Standing, this is a toy triceratops's left foreleg, with the floor 35.6 mm below its pivot; turned up 126°, it is a car's rear wing. Inward from the chassis wall on the pivot axis lie a stop track (5.85 mm radius, 2.8 deep, 158° long), a bore that narrows to 8.0 mm at 5.6 mm deep, and from 13.2 to 15.6 mm a 4.15 mm bore for a knurled 4 mm steel pin with a 6 mm head, which a clip 20.4 mm under the head holds behind that bore; a sprung pawl at 7.5 mm radius, with 35° flanks, must click 0.9 mm deep every 42°. A 24 mm wheel on a 2 × 16 mm pin, whose knurl stands 0.1 mm proud a side, runs 16.2 mm below and 7.7 mm behind the pivot, its back 4.9 mm outside the wall, and takes a 90 N pull along its pin; the stop takes 0.45 N m, and 100,000 are needed a year. Where the wheel's boss swings, the body's side ends within 13 mm of the pivot.

The pull on the wheel governs: 90 N × 17.9 mm is 1.6 N m, and it must cross the leg to the pivot. The leg is an ABS shell, injection moulded along the pivot axis and open toward the body, with 1.5 mm walls. A web thickens its floor from the journal toward the wheel's boss.

The journal starts at 7.85 mm and widens with the bore. The steel pin carries on from it. Its hole has a 3.9 mm waist and opens half a degree each way, so that a core draws from both ends.

Around the journal, a ring of 6.1 to 8.3 mm radius has four notches for the pawl. A lug 32° wide and 5.6 mm in radius runs in the track. The twist puts about 25 MPa on its side, and ABS yields near 40.

The wheel pin's hole is 1.97 mm and blind, so its floor sets the wheel's end play. An arch of 12.7 mm radius clears the tyre. The three toes are stepped so that they leave the mould.

The model, in CadQuery:

```python
"""Left foreleg, standing, about its pivot: y runs back and z up.
x runs outward from the toy's middle, so the chassis wall is at x = 25."""

import math
import cadquery as cq

WALL, THIN_WALL = 1.5, 1.2
DRAFT = 1
BORE_DRAFT = 0.7
BEVEL = 0.6  # on the edges of the facets, in place of a round
GAP = 0.4  # between a limb and the body
LEAD_IN = 0.3  # at the mouths of bores and the ends of journals
X = cq.Vector(1, 0, 0)
SHOULDER = (0, 11)
REAR_AXLE = (-17.9, 11.5)
CLICK = 42  # degrees from one notch of a leg to the next
FORE_POSE = 3 * CLICK
PITCH = 9  # the standing animal carries its head high
FORE_DRAWN = FORE_POSE - PITCH  # the foreleg is drawn with its sole level
CHEST_X = 25
FORE_BASE = 19
JOURNAL_D = 7.85
RING_IN, RING_OUT = 6.1, 8.3
RAMP, NOTCH_DEEP, NOTCH_RS = 35, 0.9, (5.7, 9.4)
NOSE_TIP = 0.6
STOP_WIDE, STOP_LONG = 32, 2.4  # its width in degrees
JOURNAL_END = 19.4  # x of the inner end of the moulded journal
PAWL_AT, STOP_AT, STOP_R = -22, 144, 5.6  # the lug is on the leg
SHOULDER_PIN = (4, 22.2, 6, 1.2)
WHEEL_PIN = (2, 16, 4, 0.8)
GRIP = 0.03
END_PLAY = 0.25
SHOULDER_HOLE_D, SHOULDER_HOLE_X = 3.9, 24.6  # its waist, from which it opens by half a degree each way
WHEEL_D = 24
WHEEL_X = 29.9
HUB_LONG = 7.6
ARCH_R, ARCH_X = WHEEL_D / 2 + 0.7, WHEEL_X - 0.8
FORE_ARCH = [(37, 14.3), (33, 14.9), (28, 16.2), (18, 17.8)]
AXLE_BOSS_D, AXLE_DIMPLE = 5, (3.2, 0.2)  # across and deep, in the boss's end
FORE_RIM = [(CHEST_X + GAP, 40), (CHEST_X + GAP, -19.6), (21, -22.6), (21, -60)]  # (x, z)
THIGH = [(29.8, -3.2, 6.1), (32.4, -4.5, -0.5), (33.2, -6.8, -4.3), (28.9, -9.8, -3.2), (26.5, -11.5, -3.4), (26.5, -6.4, 4), (34.4, -4.8, -9.6), (26.5, -10.8, -10), (32, 3.5, 1), (32.6, 1, -6), (30.6, 1.5, 6)]
SHIN = [(32, -6.6, -5), (32.6, -7.4, -17), (32.6, -7.7, -24), (29, -9.8, -8), (27, -10.3, -20), (30.4, -9.4, -24), (32, 1, -5), (32, -1.5, -30), (31, -8.4, -30)]
KNEE = [(31.1, -9, -6.8), (30.3, -13.2, -9), (30.4, -13.4, -12.3), (33.4, -8.2, -16.5), (27, -14, -9), (27, -14, -12.3), (27, -10.4, -16), (27, -9.5, -6.4), (32.4, -3, -8), (32.4, -3, -16)]
ANKLE = [(33.4, -9.8, -21.6), (32.4, -10.6, -27.6), (32.8, -3, -27), (27, -11, -23.6), (27, -9.4, -20.6), (32.4, -3, -20), (32, -5, -31)]
FORE_SOLE = -35.4
FORE_FOOT = [(32.6, -9.6, -27), (32.6, -11.4, FORE_SOLE), (32.6, -3, FORE_SOLE), (31.7, 0.6, -31), (32.6, -2.6, -26), (32, -2.6, -24)]
FORE_TOE = [(-6, -27.4), (-10.8, -27.4), (-13.3, -29.8), (-13.9, -32.8), (-12.8, -35.1), (-6, -35.1)]
FORE_TOE_TOPS, FORE_TOE_STEP = (32.4, 28.4, 24.7), (-0.75, 0.5)  # steps between the toes in place of grooves
FORE_SLOT = [(-8.8, -30.3), (-2.6, -30.3), (-4, -32.6), (-8.8, -32.6)]
SKIRT_FRONT = [(27.5, -3.6, 8.6), (32.6, -3, 7.6), (34.7, 1.9, 7), (32, 4.3, 9.1), (27, 4.4, 9.5), (33.4, -2.6, 5.6), (34.7, 1.8, 5)]
SKIRT_REAR = [(34.9, 2, 6.8), (32, 4.2, 9), (35.5, 9.6, -1), (35, 8.2, -2.3), (34.7, 1.2, 5), (32, 10.5, -0.7), (32, 9, -2.5)]
SKIRT_STEP = [(33.7, 8.6, -2), (33.6, 2, 6), (32.6, -3, 5.8), (32.6, 2.8, -3.8), (31, -0.6, -3)]
FORE_PLATE = [(15.8, -9.8), (17.4, -13.2), (17.2, -17), (15.2, -20), (10.4, -23.4), (-5, -23.4), (-5, -1), (7, -1)]
FORE_HEEL = [(12.4, -15), (9.3, -31.7), (4.5, -31.1), (-5, -26), (-5, -15)]
FORE_ARCH_ENDS = [(37.2, -1, -8), (37.2, 5.8, -31), (33.5, 3, -3.4), (28.5, 8.9, -32.4), (28.5, 7.6, -33.8), (37.2, -14, -10), (37.2, -14, -35)]
INSTEP = [(27.6, -2.6, -32.6), (27.6, -0.3, -29.7), (27.6, 1, -27), (30.4, -8.7, -25), (30.4, -9, -29.6), (30.4, -4.6, -29.6), (30.4, -4.6, -25)]  # its hollow
SHOULDER_RECESS_D, SHOULDER_RECESS_X = 6.8, 29.8
SHOULDER_PAD_R, SHOULDER_PAD_X = 8.6, 27.9
FORE_WEB = [(0, 4), (8.6, 7.5), (16, 5.5)]  # from the journal toward the wheel's boss: how far, and half its width


def slope(angle):
    return math.tan(math.radians(angle))


def turned(point, angle):
    """A point (y, z) turned about x."""
    c, s = math.cos(math.radians(angle)), math.sin(math.radians(angle))
    return point[0] * c - point[1] * s, point[0] * s + point[1] * c


def level(outline, x):
    """An outline (y, z) as corners at x."""
    return [(x, *p) for p in outline]


def prism(outline, start, end):
    """A polygon (x, z), drawn out along y."""
    return cq.Workplane("XZ", origin=(0, start, 0)).polyline(outline).close().extrude(start - end)


def rod(at, d, start, end, draft=0.0):
    """A cylinder along x about (y, z), d across at its start; it narrows by draft."""
    origin, along, length = cq.Vector(start, *at), X * math.copysign(1, end - start), abs(end - start)
    if draft:
        return cq.Solid.makeCone(d / 2, d / 2 - length * slope(draft), length, origin, along)
    return cq.Solid.makeCylinder(d / 2, length, origin, along)


def sector(radii, angles, start, end):
    """Part of a ring about x, between two radii and two angles; it narrows by DRAFT."""
    middle, half = sum(angles) / 2, (angles[1] - angles[0]) / 2

    def outline(x, inset):
        def corner(r, side):
            return turned((r, 0), middle + side * (half - math.degrees(math.asin(inset / r))))

        r, outer = radii[0] + inset, radii[1] - inset
        return (
            cq.Workplane("YZ", origin=(x, 0, 0))
            .moveTo(*corner(r, -1))
            .threePointArc(corner(r, 0), corner(r, 1))
            .lineTo(*corner(outer, 1))
            .threePointArc(corner(outer, 0), corner(outer, -1))
            .close()
            .val()
        )

    return cq.Solid.makeLoft([outline(start, 0), outline(end, abs(end - start) * slope(DRAFT))], True)


def lead_in(at, d, mouth, inward):
    """The chamfer at the mouth of a bore along x; inward: 1 or -1."""
    return rod(at, d + 2 * LEAD_IN + 0.2, mouth - 0.1 * inward, mouth + (LEAD_IN + 0.1) * inward, 45)


def wedge(tip_x, tip_wide, high, ys):
    """A detent's tooth or notch, which points along x and runs along y. high is negative if it points to -x."""
    tip, root = tip_wide / 2, tip_wide / 2 + abs(high) / slope(RAMP)
    return prism([(tip_x - high, -root), (tip_x, -tip), (tip_x, tip), (tip_x - high, root)], *ys)


def notch(face, deep, tip_wide, ys):
    """The notch in a face at x that a tooth seats in with both flanks, clear of its floor. deep is negative toward -x."""
    clear = math.copysign(0.1, deep)
    return wedge(face + deep + clear, tip_wide - 2 * abs(clear) / slope(RAMP), deep + 2 * clear, ys)


def hull_normals(points):
    """The outward normals of the convex hull of these points."""
    for i, a in enumerate(points):
        for j, b in enumerate(points[:i]):
            for c in points[:j]:
                normal = (b - a).cross(c - a)
                if normal.Length > 1e-6:
                    normal = normal.normalized()
                    limit = normal.dot(a)
                    heights = [normal.dot(p) - limit for p in points]
                    if max(heights) < 1e-6:
                        yield normal
                    elif min(heights) > -1e-6:
                        yield normal * -1


def outlines(planes):
    """The outline of each face of the convex body behind these planes (normal, distance)."""
    faces = []
    for normal, distance in planes:
        on = cq.Plane(normal * distance, normal=normal)
        ring = [on.toWorldCoords((u, v, 0)).toTuple() for u, v in ((-300, -300), (300, -300), (300, 300), (-300, 300))]
        for other, limit in planes:
            if other is not normal and ring:
                a, b, c = other.toTuple()
                high, kept = [a * p[0] + b * p[1] + c * p[2] - limit for p in ring], []
                for p, q, hp, hq in zip(ring, ring[1:] + ring[:1], high, high[1:] + high[:1]):
                    kept += [p] * (hp <= 1e-7)
                    if min(hp, hq) < -1e-7 and max(hp, hq) > 1e-7:
                        kept.append(tuple(u + (v - u) * hp / (hp - hq) for u, v in zip(p, q)))
                ring = kept
        faces.append([p for p, q in zip(ring, ring[1:] + ring[:1]) if math.dist(p, q) > 1e-5])
    return faces


def block(corners, pull, foot, inset=0.0, bevel=BEVEL):
    """A faceted lump with these corners, on drafted sides that run back against the pull to the level foot.
    Its edges are bevelled. With inset: the room that a wall of that thickness leaves in it."""
    corners, base, planes = [cq.Vector(*p) for p in corners], foot * sum(pull.toTuple()), []
    for normal in hull_normals(corners + [p - pull * (p.dot(pull) - base) for p in corners]):
        if abs(normal.dot(pull)) < slope(DRAFT):
            normal = ((normal - pull * normal.dot(pull)).normalized() + pull * slope(DRAFT)).normalized()
        if normal.dot(pull) > 0 and all((normal - n).Length > 1e-4 for n, _ in planes):
            planes.append((normal, max(normal.dot(p) for p in corners) - inset))
    floor = [(pull * -1, inset - base)]
    if bevel and not inset:
        sides = list(zip(planes, outlines(planes + floor)))
        for k, ((m, _), a) in enumerate(sides):
            for (n, _), b in sides[k + 1:]:
                edge = [p for p in a if any(math.dist(p, q) < 1e-4 for q in b)]
                angle = math.degrees(m.getAngle(n))
                if len(edge) == 2 and math.dist(*edge) > 2 * bevel and angle > 25:
                    between = (m + n).normalized()
                    planes.append((between, between.dot(cq.Vector(*edge[0])) - bevel / 2 * slope(min(angle, 100) / 2)))
    faces = [
        cq.Face.makeFromWires(cq.Wire.makePolygon([cq.Vector(*p) for p in ring], close=True))
        for ring in outlines(planes + floor)
        if len(ring) > 2
    ]
    return cq.Solid.makeSolid(cq.Shell.makeShell(faces))


def journal(start, end):
    """A length of the leg's tapered journal, about its pivot."""
    return rod((0, 0), JOURNAL_D + 2 * (start - JOURNAL_END) * slope(BORE_DRAFT), start, end, -BORE_DRAFT)


FORE_HUB = turned((REAR_AXLE[0] - SHOULDER[0], REAR_AXLE[1] - SHOULDER[1]), FORE_DRAWN)
WHEEL_PIN_X = WHEEL_X + HUB_LONG + END_PLAY  # under its head
AXLE_HOLE_X = WHEEL_PIN_X - WHEEL_PIN[1]  # the pin is pressed to this floor, which leaves the wheel its end play
AXLE_BOSS_X = AXLE_HOLE_X - THIN_WALL


def arch(hub, flare, ends, inset=0.0):
    """A wheel arch: a flared drum about the hub, ended by the facets of a block."""
    (lip, r), (root, foot) = flare[0], flare[-1]
    curve = [(lip - inset - 0.6, r - inset), *((x, radius - inset) for x, radius in flare[1:])]
    drum = (
        cq.Workplane("XY")
        .polyline([(root, foot - inset), (root, 0), (lip - inset, 0), (lip - inset, r - inset - 0.5), curve[0]])
        .spline(curve)
        .close()
        .revolve(360, (0, 0, 0), (1, 0, 0))
    )
    form = drum.translate((0, *hub)).intersect(block(ends, X, root + 1 + inset, inset, 0))
    return form.cut(rod(hub, 60, ARCH_X - inset, 45)) if inset else form


def toes(outline, tops, step, foot, inset=0.0):
    """Three toes side by side, each a step ahead of the one outside it, so that they leave the mould."""
    for k, top in enumerate(tops):
        toe = [(y + k * step[0], z + k * step[1] * (z > min(p[1] for p in outline))) for y, z in outline]
        my, mz = (sum(p[i] for p in toe) / len(toe) for i in (0, 1))
        yield block(level(toe, top - 0.9) + level([(my + (y - my) * 0.85, mz + (z - mz) * 0.85) for y, z in toe], top), X, foot, inset, 0)


def wheel_well(hub, inset=0.0):
    return rod(hub, 2 * (ARCH_R + inset), ARCH_X - inset, 45, -DRAFT)


def fore_form(inset=0.0):
    form = cq.Workplane(obj=block(THIGH, X, FORE_BASE, inset))
    for corners in (SHIN, KNEE, ANKLE, FORE_FOOT, level(FORE_PLATE, ARCH_X), level(FORE_HEEL, ARCH_X)):
        form = form.union(block(corners, X, FORE_BASE, inset))
    for toe in toes(FORE_TOE, FORE_TOE_TOPS, FORE_TOE_STEP, FORE_BASE, inset):
        form = form.union(toe)
    form = form.union(arch(FORE_HUB, FORE_ARCH, FORE_ARCH_ENDS, inset))
    if inset:
        form = form.union(block(INSTEP, X, FORE_BASE, inset - WALL, 0))
    else:
        for corners in (SKIRT_FRONT, SKIRT_REAR, SKIRT_STEP):
            form = form.union(block(corners, X, FORE_BASE))
        form = form.union(rod((0, 0), 2 * SHOULDER_PAD_R, 22, SHOULDER_PAD_X - 0.7, DRAFT))
        form = form.union(rod((0, 0), 2 * SHOULDER_PAD_R - 0.2, SHOULDER_PAD_X - 0.7, SHOULDER_PAD_X, 45))
    return form.cut(wheel_well(FORE_HUB, inset)).cut(
        rod((0, 0), SHOULDER_RECESS_D + 2 * inset, SHOULDER_RECESS_X - inset, 40, -2)
    )


def inside_fore():
    return prism([*FORE_RIM, (-40, -60), (-40, 40)], -60, 60)


def ring_cuts():
    """The four notches of the leg's ring."""
    return [
        notch(CHEST_X + GAP, NOTCH_DEEP, NOSE_TIP, NOTCH_RS).rotate((0, 0, 0), (1, 0, 0), PAWL_AT + FORE_DRAWN - k * CLICK)
        for k in range(4)
    ]


def leg_shell(hub):
    """The leg's shell with its journal, detent ring and wheel boss."""
    face, end, floor = CHEST_X + GAP, JOURNAL_END, ARCH_X - WALL
    ring, bore = rod((0, 0), 2 * RING_OUT, face, 40, -DRAFT), rod((0, 0), 2 * RING_IN, face, 40, DRAFT)
    return (
        fore_form()
        .cut(fore_form(WALL).cut(ring.cut(bore)))
        .cut(inside_fore())
        .union(rod((0, 0), 2 * RING_OUT, face, floor, -DRAFT))
        .cut(rod((0, 0), 2 * RING_IN, face, floor, DRAFT))
        .union(journal(end + LEAD_IN, floor + 1))
        .union(rod((0, 0), JOURNAL_D, end + LEAD_IN, end, 45))
        # at the journal's root
        .union(rod((0, 0), JOURNAL_D + 2, floor + 0.1, floor - 0.9, 45))
        .union(rod((0, 0), JOURNAL_D + 2, floor + 0.1, floor + 1, -DRAFT))
        .union(rod(hub, AXLE_BOSS_D, AXLE_BOSS_X, ARCH_X - 0.6, -DRAFT))
        .union(rod(hub, AXLE_BOSS_D, ARCH_X - 1, WHEEL_X - END_PLAY, 10))
    )


def axle_hole(hub):
    return [rod(hub, WHEEL_PIN[0] - GRIP, AXLE_HOLE_X, WHEEL_X), lead_in(hub, WHEEL_PIN[0], WHEEL_X - END_PLAY, -1)]


def skirt_pocket():
    """Cores out the skirt between the shoulder's recess and the detent ring."""
    inner, outer = SHOULDER_RECESS_D / 2 + 1.4, RING_IN - 0.2
    middle, first, last, deep = (inner + outer) / 2, 10, 85, 4.2

    def slot(x, half):
        low, high = middle - half, middle + half
        return (
            cq.Workplane("YZ", origin=(x, 0, 0))
            .moveTo(*turned((low, 0), first))
            .threePointArc(turned((low, 0), (first + last) / 2), turned((low, 0), last))
            .threePointArc(turned((middle, half), last), turned((high, 0), last))
            .threePointArc(turned((high, 0), (first + last) / 2), turned((high, 0), first))
            .threePointArc(turned((middle, -half), first), turned((low, 0), first))
            .close()
            .val()
        )

    half = (outer - inner) / 2
    return cq.Solid.makeLoft([slot(27, half), slot(27 + deep, half - deep * slope(DRAFT))], True)


def fore_web(foot=ARCH_X - 0.5):
    """Thickens the floor from the shoulder toward the wheel, and runs out at the wheel's boss."""
    face, toward = CHEST_X + GAP + 0.1, math.degrees(math.atan2(*FORE_HUB[::-1]))
    corners = [(x, *turned((r, side * half), toward)) for (r, half), x in zip(FORE_WEB, (face, face, ARCH_X - WALL - 0.3)) for side in (-1, 1)]
    return block(corners, X * -1, foot, bevel=0)


def make_left_foreleg():
    lug = STOP_AT + FORE_DRAWN
    leg = (
        leg_shell(FORE_HUB)
        .union(fore_form(WALL / 2).intersect(fore_web(FORE_ARCH[0][0])))
        .union(fore_web())
        .union(sector((3, STOP_R), (lug - STOP_WIDE / 2, lug + STOP_WIDE / 2), ARCH_X - 1, CHEST_X - STOP_LONG))
    )
    toe_slot = cq.Workplane("YZ", origin=(28, 0, 0)).polyline(FORE_SLOT).close().extrude(12)
    dimple = rod(FORE_HUB, AXLE_DIMPLE[0], AXLE_BOSS_X, AXLE_BOSS_X + AXLE_DIMPLE[1], 30)
    pin_hole = [
        *(rod((0, 0), SHOULDER_HOLE_D, SHOULDER_HOLE_X, end, -0.5) for end in (JOURNAL_END - 1, SHOULDER_RECESS_X + 1)),
        lead_in((0, 0), SHOULDER_PIN[0] - 0.2, SHOULDER_RECESS_X, -1),
    ]
    for tool in (toe_slot, skirt_pocket(), dimple, *pin_hole, *axle_hole(FORE_HUB), *ring_cuts()):
        leg = leg.cut(tool)
    return leg


result = make_left_foreleg()
```
